- A cross wall in a drone's pod, between fuel tank and parachute bay. It carries the hatch latch and a fuel valve.
- Datum: pod axis, x left, z up.
- Skin inside: a superellipse of power 3, half width 229, half height 259, crown and keel falling 2° to the sides. The parachute hatch's rim lies at z 200.
- Longerons pass through: 30 × 30 × 4 angles with corners at (±148, 186); 40 × 25 × 4 tees with tops at (±70, −210).
- Two 12 mm posts at x ±142, z −222 to 186, are bonded to its front and join it to a like wall 62 mm ahead. Together they stop the tank: 2.8 kN at launch.
- Latch bracket: M5 at x −8 and −20, z 145. Its 4 mm hook at x 0 swings back through the wall above z 169.
- Valve: M4 at x −79 and −61, z 172.
- Cable loom at (−170, 140), up to 20 mm; 8 mm hose at (0, −172).
- 30 a year.

Flat, lightly loaded and full of holes, this wall suits 6 mm birch plywood cut on the laser in one pass.

The tank's push sets the thickness. Each post takes 1.4 kN over the 396 mm between longerons, at most 139 N m. With 68 mm between the two walls' middles, that is 2.0 kN along this one. Even a strip no wider than the post, 12 × 6 mm, carries it at 28 MPa.

The outline stays 0.15 mm inside the skin for the bond, and the longerons' windows have the same gap. The top is cut at z 199, 1 mm under the hatch's rim.

A notch 14 mm wide, open at the top and reaching down to z 165, lets the hook swing through. The loom gets a 26 mm hole and the hose 30 mm. Screw holes have clearance, 5.5 and 4.5 mm, since the latch bracket and valve hold the threads.

The part in build123d (millimetres):

```python
"""Bay wall. Begins the parachute's bay, and carries the hatch latch and the fuel valve.
From the pod's axis x is left and y is up (the brief's z); the rear face is z = 0 and the front one z = 6."""

import functools
from bisect import bisect
from itertools import accumulate
from math import cos, hypot, pi, radians, sin, sqrt, tan
from build123d import *

GLUE = 0.15
SEAM = 1
CLEAR = {3: 3.4, 4: 4.5, 5: 5.5, 6: 6.6, 8: 9, 10: 11, 12: 13.5}
POD_HALF, POD_HIGH, POD_FULL, POD_DRAFT = 230, 260, 3, 2
TAPER_Y = -600
NOSE_Y = -1420
NOSE_Z = -10
NOSE_FULL = 2.3
NOSE_POWER = 2.4
SIDE_WALL = 1
TAPER_WALL = 2.4
COVER_Z = 150
SEAT_Z = 200
FRAME_T = 10
WALL_T = 6
BAY_FRAMES = (-568, -200)
BAY_WALL = 768
UPPER_X, UPPER_Z, UPPER_SIDE, UPPER_T = 148, 186, 30, 4
LOWER_X, LOWER_Z, LOWER_WIDE, LOWER_HIGH, LOWER_T = 70, -210, 40, 25, 4
LOOM = (-170, 140)
WAY_D = 26
VALVE_AT = (-70, 172)
VALVE_SCREW = 9
HOSE_Z = -172
LATCH_Z = 145
BRACKET_SCREWS = (8, 20)
AFT = Rot(-90, 0, 0)


def circles(points, d):
    with Locations(*points):
        Circle(d / 2, mode=Mode.SUBTRACT)


def windows(rows):
    """Rounded openings in a sketch: x, y, width, height, radius."""
    for x, y, wide, high, r in rows:
        with Locations((x, y)):
            RectangleRounded(wide, high, r, mode=Mode.SUBTRACT)


def polygon(points):
    return Face(Wire.make_polygon(points))


def plate(sketch, thick, middle=False):
    with BuildPart() as part:
        extrude(sketch, thick / 2 if middle else thick, dir=(0, 0, 1), both=middle)
    return part.part


@functools.cache
def half_section(half, low, high, full):
    """Points (x, z) and normals of a rounded box's left half, from keel to crown. Both lean a little, as draft."""
    mid, b, lean = (low + high) / 2, (high - low) / 2, tan(radians(POD_DRAFT))
    fine = []
    for k in range(801):
        c, s = sin(pi * k / 800), -cos(pi * k / 800)
        r = (abs(c) ** full + abs(s) ** full) ** (-1 / full)
        fine.append(Vector(half * r * c, mid + r * s * (b - lean * half * r * c)))
    run = [0, *accumulate((q - p).length for p, q in zip(fine, fine[1:]))]
    out = []
    for k in range(25):
        i = min(bisect(run, s := run[-1] * k / 24) - 1, 799)
        way = (fine[i + 1] - fine[i]).normalized()
        out.append((fine[i] + way * (s - run[i]), Vector(way.Y, -way.X)))
    return out


def pod_scale(y):
    return sqrt(1 - max((TAPER_Y - y) / (TAPER_Y - NOSE_Y), 0) ** NOSE_POWER)


def pod_row(y):
    k = pod_scale(y)
    return POD_HALF * k, NOSE_Z - (POD_HIGH + NOSE_Z) * k, NOSE_Z + (POD_HIGH - NOSE_Z) * k, NOSE_FULL + (POD_FULL - NOSE_FULL) * k * k


def skin_points(row, y, out=0):
    """Points and normals of the left half at y, on the surface that lies out beyond the outside."""
    points = []
    for k, ((p, n), (q, _)) in enumerate(zip(half_section(*row(y)), half_section(*row(y + 0.01)))):
        slope = (q - p).dot(n) / 0.01
        p += (n if 0 < k < 24 else Vector(0, 1 / abs(n.Y) * (1 if k else -1))) * out * hypot(1, slope)
        points.append((Vector(p.X, y, p.Y), Vector(n.X, -slope, n.Y).normalized()))
    return points


def skin_curve(row, y, out=0, side=1):
    return Edge.make_spline([Vector(side * p.X, p.Y, p.Z) for p, _ in skin_points(row, y, out)], parameters=list(range(25)))


def pod_outline(y, out, row=pod_row):
    return Face(Wire([skin_curve(row, y, out, side) for side in (1, -1)]))


SIDE_JOINT = BAY_FRAMES[0] - FRAME_T  # ahead of this y the skin is TAPER_WALL thick, behind it SIDE_WALL


def frame_blank(y, top=None, longerons=True, thick=FRAME_T, cover=None, gap=GLUE):
    """A frame's outline, x across and y up, with the windows for the longerons. Its shoulders carry a cover of the given wall."""
    outline = lambda wall: pod_outline(y - thick, -wall).moved(AFT * Pos(0, thick - y, 0))
    with BuildSketch() as sketch:
        add(outline((SIDE_WALL if y > SIDE_JOINT else TAPER_WALL) + gap))
        if cover:
            shoulder = Plane.XZ.offset(SEAM / 2 - COVER_Z)
            split(bisect_by=shoulder, keep=Keep.TOP)
            add(outline(cover + 0.05).split(shoulder, Keep.BOTTOM))
        if top:
            with Locations((0, top)):
                Rectangle(3 * POD_HALF, POD_HIGH, align=(Align.CENTER, Align.MIN), mode=Mode.SUBTRACT)
        if longerons:
            upper = upper_section(GLUE).moved(Pos(UPPER_X, UPPER_Z))
            add([upper, upper.mirror(Plane.YZ), *(lower_section(GLUE).moved(Pos(x, LOWER_Z)) for x in (-LOWER_X, LOWER_X))], mode=Mode.SUBTRACT)
            circles([(side * x, z) for side in (-1, 1) for x, z in ((UPPER_X + 5.5, UPPER_Z - 5.5), (LOWER_X, LOWER_Z - 5.5))], FRAME_T)
    return sketch.sketch


def upper_section(play=0):
    side, t = UPPER_SIDE + play, UPPER_T + play
    return polygon([(-play, play), (-play, -side), (t, -side), (t, -t), (side, -t), (side, play)])


def lower_section(play=0):
    half, stem, t, high = LOWER_WIDE / 2 + play, LOWER_T / 2 + play, LOWER_T + play, LOWER_HIGH + play
    return polygon([(-half, play), (-half, -t), (-stem, -t), (-stem, -high), (stem, -high), (stem, -t), (half, -t), (half, play)])


with BuildSketch() as sketch:
    add(frame_blank(BAY_WALL, SEAT_Z - SEAM, thick=WALL_T))
    circles([(-x, LATCH_Z) for x in BRACKET_SCREWS], CLEAR[5])
    circles([(VALVE_AT[0] + x, VALVE_AT[1]) for x in (-VALVE_SCREW, VALVE_SCREW)], CLEAR[4])
    circles([LOOM], WAY_D)
    circles([(0, HOSE_Z)], 30)
    windows([(0, SEAT_Z, 14, 70, 5)])

result = plate(sketch.sketch, WALL_T)
```
